After a repair, a fitter turns each of a robot's six joints by eye to its zero position, and needs a pair of fine lines, one on either side of the joint, to match up. The lines are set once the robot has been calibrated, on painted round rims of 42 to 170 mm radius whose narrowest free band is about 9 mm wide. They must stay readable among grinding dust and wiping, and 4,800 single marks are needed a year.

The zero is known only after calibration, so the line can't be machined into the rims beforehand. A small plate glued on at the end puts it exactly where it belongs.

I cut it by laser from 0.46 mm 5052 aluminium, 10 × 7 mm, which fits the narrowest band. It is pressed onto its rim by hand as it is glued.

The same laser engraves a line 0.3 mm wide and 0.3 mm deep across the full 7 mm. Cut into the metal, it survives wiping where print would not. On the smallest rim its width is 0.4° of turn, on the largest 0.1°, which is close enough for setting by eye.

The line leaves 0.46 − 0.3 = 0.16 mm of metal under it, which yields at (0.16 / 0.46)² = 12 % of the full sheet's bending moment. So the mark folds along its line when it is pressed on, and the two halves stay flat. At 42 mm radius the fold is about 7°, spread over the line's 0.3 mm: a bend of 2.4 mm radius, 15 times the metal's thickness there, which 5052 takes without cracking. Each half then stands 4.85² / (8 × 42) = 0.07 mm off the rim at its edges, and the glue fills that.

The model, in FreeCAD:

```python
"""Zero mark."""

import FreeCAD as App
import Part
from FreeCAD import Vector

MARK_HALF, TICK = (5, 3.5), 0.3  # the tick is this wide and deep
THICKNESS = 0.46
CORNER = 0.5

u, v = MARK_HALF
mark = Part.makeBox(2 * u, 2 * v, THICKNESS, Vector(-u, -v, 0))
upright = [e for e in mark.Edges if abs(e.CenterOfMass.z - THICKNESS / 2) < 1e-3]
mark = mark.makeFillet(CORNER, upright)

tick = Part.makeBox(TICK, 8, 1, Vector(-TICK / 2, -4, THICKNESS - TICK))
result = mark.cut(tick)
Part.show(result)
```
